On a long 12 mm shaft inside a robot's forearm, four bearing inner rings must be kept apart by clamped spacers. From the front face of the rear bearing to the rear face of the front bearing is 811 mm. Two thin bearings, 12 × 18 × 4, stand between them to steady the shaft, each about a quarter of the way in from its end. The spacers may touch only the inner rings: on the thin bearings these end at 14.1 mm diameter, and the outer rings begin at 15.9. The spacers turn inside a tube of 17 mm bore, which is reamed to 18.04 mm for 210 mm from each end to take the thin bearings, and up to 0.6 mm of bow must be allowed for. End screws clamp the stack with about 4 kN. The spacers carry no torque. Four to a robot make 600 a year.

Less the two thin bearings, 811 − 8 = 803 mm is left. Four equal spacers of 200.75 mm fill it: one outside each steady bearing and two end to end between them. One part then serves every place, and the steady bearings land at the quarters.

The outside is 15 mm. That covers the thin inner ring and stays 0.45 mm clear of the outer one. It also leaves 1 mm to the surrounding tube, more than the 0.6 mm of bow.

The bore is 12.2 mm, so the spacer slides along the whole shaft with 0.1 mm all round. The section is 60 mm², and 4 kN presses it with 67 MPa, which mild steel S235 bears easily.

It is drawn tube with both ends faced on the lathe. The stock size is 15 × 1.5, whose 12 mm bore is reamed to 12.2 mm. The ends must be square, or clamping would bend the shaft.

The part in CadQuery (millimetres):

```python
"""Distance tube."""

import cadquery as cq

FOREARM_LENGTH = 1016
MOTOR_FACE = 115  # from the elbow's axis along the forearm to the wrist motors' flanges
WRIST_STATION = FOREARM_LENGTH - MOTOR_FACE

BEARINGS = {6001: (12, 28, 8), 6201: (12, 32, 10), 6305: (25, 62, 17), 6701: (12, 18, 4), 6809: (45, 58, 7), 6905: (25, 42, 9), 6908: (40, 62, 12), 16005: (25, 47, 8)}
BEND_GEAR_Z = 40
SHIM = 1

SMALL_MITRE_BACK = 31  # measured from the cones' apex
STUB_BEARING = (SMALL_MITRE_BACK + SHIM, SMALL_MITRE_BACK + SHIM + BEARINGS[6001][2])
NOSE_BEARING_Z = WRIST_STATION - STUB_BEARING[1]
STACK = (BEND_GEAR_Z + BEARINGS[6201][2], NOSE_BEARING_Z)
DISTANCE_TUBE = (12.2, 15, (STACK[1] - STACK[0] - 2 * BEARINGS[6701][2]) / 4)

result = (
    cq.Workplane("XY")
    .circle(DISTANCE_TUBE[1] / 2)
    .circle(DISTANCE_TUBE[0] / 2)
    .extrude(DISTANCE_TUBE[2])
)
```
